Behind the index knuckle of a pneumatic therapy glove, air has to pass between two collars already sewn to the cloth of the hand. Take the front collar's socket mouth as zero and its axis as x. The rear socket's mouth lies at x = 29.4 mm and 5.8 mm to one side, and its axis is turned 9° the same way. Both sockets are 10 mm across and 6.3 mm deep, with an 11 mm groove 3 mm in. The link must be fitted between the fixed collars and give a little as the hand moves. It carries -95 to +135 kPa, and has room for 20 mm across. Its yearly number is 10,000.

Each end reaches up to 6 mm into its socket, so a part 42 mm long has to enter a gap of 30 mm. It must shorten by 12 mm for fitting, which a plain hose can't do. Eight folds at 3.75 mm pitch can: closed to about 1.6 mm each they stack to 12.8 mm, and with both necks that is 24.8 mm.

The folds are 16 mm across over 10.5 mm roots, with walls of 0.6 mm at the roots, 0.45 mm at the crests and 0.65 mm in the necks. The PP-based elastomer is a stiff grade, to resist bowing under pressure. The grade alone isn't enough: the folds must also be few and thick. With walls of 0.4 mm at the roots and 0.3 mm at the crests, a fold at 80 MPa has about 2.8 N/mm. Twelve of those in a row, at 2.5 mm pitch, have 0.23 N/mm, and 30 mm of them, held at both ends, bow out at 2π × 0.23 / 30 = 0.05 MPa. That is 50 kPa against 135, and the bow leaves the 20 mm of room. Walls 1.5 times as thick make a fold about 3.4 times as stiff, so the eight in a row have 1.2 N/mm, and stand 2π × 1.2 / 30 = 0.25 MPa, or 250 kPa. The piece still gives a little with the hand, and about 14 N squeeze it the 12 mm shorter for fitting.

The sockets are out of line, so the piece is blown with its curve: 14° one way, 1° more, then 6° back. In the mould the front neck slants by 8°. Both necks then lie close enough to one line for a straight parison to pass through them, and two parallel knives trim the ends. They leave the slanting front neck 6 mm long on one side and 4.5 mm on the other, which is still past its bead. The 10.5 mm necks seal 0.5 mm tight, and their beads snap into the grooves.

CAD program (CadQuery, mm):

```python
"""Index hand bellows."""

import math
import cadquery as cq

NECK_D, NECK_L, NECK_WALL = 10.5, 6, 0.65  # a neck seals on its moulded outside
BEAD_AT, BEAD_H = 3, 0.5  # every open end has a barbed bead, which snaps into a groove of its socket
NECK_GRIP = 0.5
SEAT_PLAY = 0.05
D, ROOT, RADII = 16, NECK_D, (0.2, 0.3)  # 40 Shore D, E 80 MPa
FOLDS, PITCH, BENDS, TILT = 8, 3.75, (14, 1, -6), 8
WALLS = (0.6, 0.45)  # thinner ones bow out under pressure
SOCKET_D = NECK_D - NECK_GRIP
FREE_L = FOLDS * PITCH


def course(wheels):
    """The line of a band that runs over wheels (x, y, r): r > 0 turns it left, r < 0 right, 0 is an end or a sharp corner."""
    edges, last = [], None
    for (x0, y0, r0), (x1, y1, r1) in zip(wheels, wheels[1:]):
        way = math.atan2(y1 - y0, x1 - x0) - math.asin((r1 - r0) / math.hypot(x1 - x0, y1 - y0))
        left = cq.Vector(-math.sin(way), math.cos(way), 0)
        start, end = cq.Vector(x0, y0, 0) - left * r0, cq.Vector(x1, y1, 0) - left * r1
        if last and r0:
            point, tangent = last
            edges.append(cq.Edge.makeTangentArc(point, tangent, start))
        edges.append(cq.Edge.makeLine(start, end))
        last = end, (end - start).normalized()
    return edges


def bead(d, long, tip_d):
    """A barbed end as (length from the folds, radius, bend): its shoulder, round crest and taper."""
    return [(BEAD_AT, d / 2, 0), (BEAD_AT + 1.1 * BEAD_H, d / 2, -BEAD_H), (long, tip_d / 2, 0)]


def bellows_skin(inner=False):
    """The wheels of a bellows' outer or inner skin. The folds start at x = 0."""
    at_root, at_crest, at_neck = (*WALLS, NECK_WALL) if inner else (0, 0, 0)
    wheels = []
    for k in range(2 * FOLDS + 1):
        x = k * PITCH / 2
        if k % 2:
            wheels.append((x, D / 2 - RADII[1] - WALLS[1], at_crest - RADII[1] - WALLS[1]))
        else:
            floor = ROOT / 2 - (at_root if 0 < k < 2 * FOLDS else at_neck)
            wheels.append((x, floor + RADII[0] + at_root, RADII[0] + at_root))
    neck = bead(NECK_D - 2 * at_neck, NECK_L, SOCKET_D - 2 * at_neck)
    front = [(-run, y, r) for run, y, r in reversed(neck)]
    rear = [(FREE_L + run, y, r) for run, y, r in neck]
    return front + wheels + rear


def bellows_wall():
    """The closed outline of the wall's half section: out along the outer skin, back along the inner one."""
    wheels = bellows_skin() + [(x, y, -r) for x, y, r in reversed(bellows_skin(inner=True))]
    return course(wheels + wheels[:1])


def pos(x):
    return cq.Location((x, 0, 0))


def turn(angle):
    return cq.Location((0, 0, 0), (0, 0, 1), angle)


def from_neck(s):
    """The place at the length s along a long bellows, from the root of its front neck. It arches in its XY plane."""
    place, share = pos(min(s, 0)), FREE_L / len(BENDS)
    for k, bend in enumerate(BENDS):
        run = min(max(s - k * share, 0), share)
        half = bend * run / share / 2
        chord = run * math.sin(math.radians(half)) / math.radians(half) if half else run
        place = place * turn(half) * pos(chord) * turn(half)
    return place * pos(max(s - FREE_L, 0))


def on_bow(s):
    """The same in the piece's own frame, whose x runs with the parison through both necks."""
    return turn(-TILT) * from_neck(s)


def revolved(edge):
    """The face that an edge sweeps round the x axis, taken from the solid under it."""
    start, end = edge.startPoint(), edge.endPoint()
    corners = [end, cq.Vector(end.x, 0, 0), cq.Vector(start.x, 0, 0), start]
    sides = [cq.Edge.makeLine(a, b) for a, b in zip(corners, corners[1:])]
    outline = cq.Wire.assembleEdges([edge, *sides])
    solid = cq.Solid.revolve(outline, [], 360, cq.Vector(0, 0, 0), cq.Vector(1, 0, 0))
    return next(face for face in solid.Faces() if face.geomType() != "PLANE")


def arched(section):
    """A half section laid round a long bellows' axis: crests, roots and necks are revolved square to the arch, and its flanks and flat ends are lofted between circles."""
    faces = []
    for edge in section:
        ends = edge.startPoint(), edge.endPoint()
        stations = [min(max(round(2 * at.x / PITCH), 0), 2 * FOLDS) * PITCH / 2 for at in ends]
        frames = [on_bow(s) * pos(-s) for s in stations]
        if stations[0] == stations[1] and abs(ends[1].x - ends[0].x) > 1e-6:
            faces.append(revolved(edge).moved(frames[0]))
        else:
            circles = [
                cq.Edge.makeCircle(at.y).moved(frame * cq.Location(cq.Plane.named("YZ", (at.x, 0, 0))))
                for frame, at in zip(frames, ends)
            ]
            faces.append(cq.Face.makeRuledSurface(*circles))
    return cq.Solid.makeSolid(cq.Shell.makeShell(faces)).fix()


necks = (on_bow(-NECK_L), -TILT, 1), (on_bow(FREE_L + NECK_L), sum(BENDS) - TILT, -1)
front, rear = (
    neck.toTuple()[0][0] + inward * (SOCKET_D / 2 * abs(math.sin(math.radians(angle))) + SEAT_PLAY)
    for neck, angle, inward in necks
)
between = cq.Workplane("XY").box(rear - front, 40, 40, centered=(False, True, True)).translate((front, 0, 0))

result = cq.Workplane(obj=arched(bellows_wall())).intersect(between)
```
